Each side door of the canopy is held up by a gas spring. Its lower eye turns on a shoulder screw, and the screw needs a threaded anchor on a leg of the steel frame inside. That anchor is your part.

The frame leg is a box section with 3 mm walls and a 12.2 mm hole at the anchor point. Measured from the leg's outer face, the middle of the eye must lie 11 mm out, because the spring's 15 mm body swings close to the leg. The eye is 6 mm thick and 12 mm across. The screw is to ISO 7379: shoulder 6 mm in diameter and 8 mm long, then 9.5 mm of M5 thread. The inside of the leg can't be reached.

The spring is rated at 250 N; allow 350 N when it is pushed in, at right angles to the screw. The eye turns each time a door is opened. Two per set, 800 a year.

The screw's shoulder is 8 mm long and has to be centred on the eye, 11 mm from the leg. So the boss must end at 11 − 4 = 7 mm. The 6 mm eye then has 1 mm of play on each side, and the spring's body clears the leg by 11 − 7.5 = 3.5 mm.

It is round throughout, so I turn it from S235 bar, which welds well to the frame. A 12 mm spigot, 3 mm long, fills the hole in the wall and locates the boss. An 18 mm collar seats on the face and gives the weld its edge. Above the collar it tapers to 12 mm, the diameter of the eye.

The M5 thread runs right through. With 7 + 3 = 10 mm of length it takes all 9.5 mm of the screw, and no nut is needed inside the leg.

At the leg's face the spring bends the boss with 350 × 11 = 3.9 N m. Even the 12 mm spigot section alone would see only about 23 MPa.

The model, in build123d:

```python
"""Stay boss."""

import math
from build123d import *

ADD = Mode.ADD
STAY_PIN = 11
ARCH_WALL = 3


def rounded_wire(points, radii, closed):
    """Straight runs through the points, with an arc of the given radius at each."""
    points, turns = [Vector(p) for p in points], []
    for k, (p, r) in enumerate(zip(points, radii)):
        if r:
            a, b = (points[k - 1] - p).normalized(), (points[(k + 1) % len(points)] - p).normalized()
            half = math.radians(a.get_angle(b)) / 2
            turns.append((p + a * (r / math.tan(half)), p + (a + b).normalized() * (r / math.sin(half) - r), p + b * (r / math.tan(half))))
        else:
            turns.append((p,))
    edges = []
    for turn, following in zip(turns, turns[1:] + turns[:closed]):
        if len(turn) == 3:
            edges.append(Edge.make_three_point_arc(*turn))
        if (following[0] - turn[-1]).length > 1e-6:
            edges.append(Edge.make_line(turn[-1], following[0]))
    return Wire(edges)


def outline(*points):
    """A face through corners (u, v) or (u, v, radius)."""
    return Face(rounded_wire([p[:2] for p in points], [p[2] if len(p) > 2 else 0 for p in points], True))


def turned(*profile, at=Location(), mode=ADD):
    """Revolves a profile of (radius, z) about the z axis of a place."""
    with BuildSketch(Plane.XZ) as sketch:
        add(outline(*profile))
    revolve(sketch.sketch.moved(at).faces(), axis=Axis.Z.located(at), mode=mode)


SHOULDER = (6, 8, 5, 9.5)  # ISO 7379: diameter and length of the shoulder, and of the thread
BOSS_TOP = STAY_PIN - SHOULDER[1] / 2
BOSS_PROFILE = [(6, BOSS_TOP), (9, 3), (9, 0), (6, 0), (6, -ARCH_WALL)]

with BuildPart() as boss:
    turned((SHOULDER[2] / 2, BOSS_TOP), *BOSS_PROFILE, (SHOULDER[2] / 2, -ARCH_WALL))

result = boss.part
```
